- Carries a transformer's rating plate on the front of its cooling fins, where staff can read it.
- The plate is aluminium, 162 x 118 x 1 mm and about 50 g. Four 3 mm rivets hold it, on 152 x 108.
- The rivets clamp 3 mm in all. Their rear heads are 5.2 wide and stand out 1.8.
- Behind it are upright fins with flat steel tips 9.2 wide, at 0, 53 and 106 mm to either side of the tank's middle. They are of 1.6 mm sheet and full of oil, so nothing may pierce them.
- The plate's centre lies on the tank's middle, 714 above the ground.
- Room: 60 mm in front of the tips. Fin rods cross them at heights of 208 and 902.
- Outdoors, unattended. 300 a year.

Rivets can't go into the fins, since every hole would leak oil, and an aluminium plate can't be welded to steel. So a steel sheet goes between them: it is welded to the fin tips and takes the rivets.

It is a flat piece of S235, laser-cut with its holes and painted with the tank. The holes are plugged for that. At 2 mm thick it makes up the rivets' grip of 3 with the 1 mm plate, and its load is only half a newton.

The outline is 166 x 122, which frames the rating plate by 2 mm all round. That length spans three fin tips, at 0 and 53 to either side.

The 3.2 mm holes lie 76 from the middle, between two fins. The rivets' rear heads stay about 16 mm clear of the nearest one.

The part in CadQuery (millimetres):

```python
"""Plate bracket. The origin is the middle of its back, which lies on the fin tips, 714 above the ground; y points up and z away from the tank."""

import cadquery as cq

PLATE_L = 166
PLATE_H = 122
BRACKET_T = 2
PLATE_CORNER = 3
RIVET_HOLE = 3.2
RIVET_SPAN = (152, 108)

result = (
    cq.Workplane("XY")
    .rect(PLATE_L, PLATE_H)
    .extrude(BRACKET_T)
    .edges("|Z")
    .fillet(PLATE_CORNER)
    .faces(">Z")
    .workplane(origin=(0, 0, BRACKET_T))
    .rarray(*RIVET_SPAN, 2, 2)
    .hole(RIVET_HOLE)
)
```
